Inside a robot's wrist, four short shafts each carry a bevel gear at one end and a spur gear or reducer input at the other. One design should serve all four places, so 400 are needed a year.

- Datum: the face of the first bearing on the bevel side. Two ball bearings, 20 × 42 × 12 mm, stand at 0 to 12 and 28 to 40. Between them the space is 37 mm across.
- The bevel gear has a 20 mm bore and its back at 0. It is at least 21 mm long.
- The other piece has a 20 mm bore. A spur gear covers 40 to 60; the reducer input's bore ends at 61, and its body goes on to 156.
- Both are driven by keys 6 × 6 × 18 mm and held against the bearings from the shaft's ends.
- Peak torque about 43 N m, reversing, up to 2,900 r/min; bevel thrust along the axis.
- Runs in grease.

Both gears and both bearings have 20 mm bores, so the shaft needs only one seat size and a collar. It is turned from 42CrMo4, keywayed, and ground to 20.012 mm, so that bearings and hubs sit tight.

The collar is 25 mm across and 16 mm long. It fills the gap between the inner rings and carries the bevel's thrust from one to the other.

The ends lie at −20.5 and 59.5. Each stops 0.5 mm inside the shortest piece it carries, so a washer and an M8 screw clamp the gear and not the shaft. Both ends are tapped 16 mm deep.

The keyways run out at the ends. At 43 N m a key bears 43 / 0.010 / (18 × 2.5) = 96 MPa. Torsion on the 16.5 mm core left under a keyway is about 49 MPa, before the tapped hole is counted.

The part in OpenSCAD (millimetres):

```openscad
// Bevel shaft.

$fn = 96;

BREAK = 0.4;
TIGHT = 0.02;  // the keyways are so much under size
GRIP = 0.012;  // the seats are ground so much over size (m5), so that bearings and hubs sit tight

// DIN 6885 B key, 6 wide
key_width = 6;
key_length = 18;
key_depth = 3.5;  // depth in the shaft

bore = 20;  // of the hubs on the shaft
seat_d = bore + GRIP;
collar_d = 25;
start = -20.5;
collar_start = start + 32.5;
collar_end = collar_start + 16;
end = collar_end + 31.5;
keys = [-9.5, 50];

thread_d = 8;
thread_depth = 16;
pitch = 1.25;
pilot = 6.8;
pilot_depth = thread_depth + 3 * pitch;

eps = 0.5;

// The stepped outside, each outer edge broken.
module turn() {
    r = seat_d / 2;
    collar_r = collar_d / 2;
    rotate_extrude()
        polygon([
            [0, start],
            [r - BREAK, start],
            [r, start + BREAK],
            [r, collar_start],
            [collar_r - BREAK, collar_start],
            [collar_r, collar_start + BREAK],
            [collar_r, collar_end - BREAK],
            [collar_r - BREAK, collar_end],
            [r, collar_end],
            [r, end - BREAK],
            [r - BREAK, end],
            [0, end]
        ]);
}

// Its round ends lie beyond the key, which bears over its whole length.
module shaft_keyway(z) {
    half = (key_width - TIGHT) / 2;
    reach = (key_length + key_width) / 2;
    translate([bore / 2 - key_depth, 0, z])
        rotate([0, 90, 0])
            linear_extrude(key_depth + 0.2)
                hull()
                    for (side = [-1, 1])
                        translate([side * (reach - half), 0])
                            circle(half);
}

// A blind tapped hole down from z = 0, with its pilot hole and drill point.
module end_thread() {
    r = thread_d / 2;
    core = pilot / 2;
    rotate_extrude()
        polygon([
            [0, -pilot_depth - core * tan(31)],
            [core, -pilot_depth],
            [core, -thread_depth],
            [r, -thread_depth],
            [r, eps],
            [0, eps]
        ]);
}

difference() {
    turn();
    for (z = keys)
        shaft_keyway(z);
    translate([0, 0, start])
        rotate([180, 0, 0])
            end_thread();
    translate([0, 0, end])
        end_thread();
}
```
